On a small indoor quadcopter, a camera unit of 4.5 g, sometimes with 5 g more at its lens, has to sit at the front, look level and come off unbroken in a crash. Design the piece between camera and frame. Distances run forward from the front face of the camera's lens holder; heights are from the lens axis.
- Camera: round neck, 7.9 mm in diameter, from 0 to 3.6 mm. The lens head, 9.8 mm across, starts at 4.2 mm. The camera goes in from above by hand.
- Frame: a pocket 9.6 mm wide, from 0 to 2.8 mm, 5 mm deep and open below, its top 6.7 mm below the axis. A wall 1.2 mm thick closes its front, level with its top.
- Against rolling: behind the lens holder the camera's circuit boards, 18 mm wide, end 6.5 mm below the axis. Under them, 6.7 mm below the axis, lie the lips of the frame's ducts, up to 8.7 mm to either side.
- The piece stays in the frame when the camera comes off, but can be removed for repair.
- Yearly need: 400.

Since the camera must go in by hand and leave in a crash, the mount is a fork that is open at the top. Its bore is 7.8 mm, so it pinches the 7.9 mm neck. The mouth is 7.6 mm, so the two prongs spread only about 0.15 mm each as the neck passes. Small chamfers lead it in. The fork is 3 mm thick, which fits the 3.6 mm neck and stays clear of the lens head. A round neck can turn in a round bore, so the ducts' lips keep the camera level: its boards touch them after 0.2 mm at 8.7 mm from the middle, which is a roll of about 1.3°.

Below, a tongue of 9.4 x 2.6 mm fills the pocket's depth with 0.1 mm of play at each side. A dab of hot melt holds it, and it can be pushed out from below. The foot is 12.4 mm wide, rests on the pocket's rim and slopes forward over its front wall.

It is a filament print in ABS, lying on its flat back. Prongs and tongue then bend along the layers instead of splitting between them, and nothing needs support.

The part in CadQuery (millimetres):

```python
"""Camera mount. A fork into which the camera's neck snaps from above, and from which a crash levers it before the tongue breaks; its origin is the neck's axis on the rear face, 0.1 mm in front of the lens holder's front face; y points up and z forward."""

import cadquery as cq

MOTOR_AT = 32
DUCT_TOP = 27.4
BRIDGE_WALL = 1.2
BRIDGE_DEPTH = 5
TONGUE_WIDTH = 9.4
TONGUE_THICK = 2.6
TONGUE_PLAY = 0.1
FORK_WIDTH, FORK_THICK, FORK_TOP, FORK_FOOT = 12.4, 3, 37, 1.4
FORK_BORE, FORK_MOUTH, FORK_LEAD_IN = 7.8, 7.6, 0.3  # the camera's 7.9 mm neck snaps in through the mouth, and stays pinched
FORK_FRONT = -MOTOR_AT - BRIDGE_WALL / 2
FORK_REAR = FORK_FRONT + BRIDGE_WALL + TONGUE_PLAY + TONGUE_THICK
LENS_Z = 34.1

foot, top = DUCT_TOP - LENS_Z, FORK_TOP - LENS_Z

bore = cq.Workplane("XY").circle(FORK_BORE / 2).extrude(FORK_THICK)
mouth = (
    cq.Workplane("XY")
    .polyline([
        (-FORK_MOUTH / 2, 0),
        (FORK_MOUTH / 2, 0),
        (FORK_MOUTH / 2, top - FORK_LEAD_IN),
        (FORK_MOUTH / 2 + FORK_LEAD_IN, top),
        (-FORK_MOUTH / 2 - FORK_LEAD_IN, top),
        (-FORK_MOUTH / 2, top - FORK_LEAD_IN),
    ])
    .close()
    .extrude(FORK_THICK)
)
fork = (
    cq.Workplane("XY", origin=(0, foot, 0))
    .box(FORK_WIDTH, top - foot, FORK_THICK, centered=(True, False, False))
    .cut(bore)
    .cut(mouth)
)

# The foot covers the pocket's front wall
cover = (
    cq.Workplane("YZ")
    .polyline([(foot, FORK_THICK), (foot + FORK_FOOT, FORK_THICK), (foot, FORK_REAR - FORK_FRONT)])
    .close()
    .extrude(FORK_WIDTH / 2, both=True)
)

tongue = (
    cq.Workplane("XY", origin=(0, foot - BRIDGE_DEPTH, 0))
    .box(TONGUE_WIDTH, BRIDGE_DEPTH, TONGUE_THICK, centered=(True, False, False))
    .edges("|Z and <Y")
    .chamfer(0.6)
)

result = fork.union(cover).union(tongue)
```
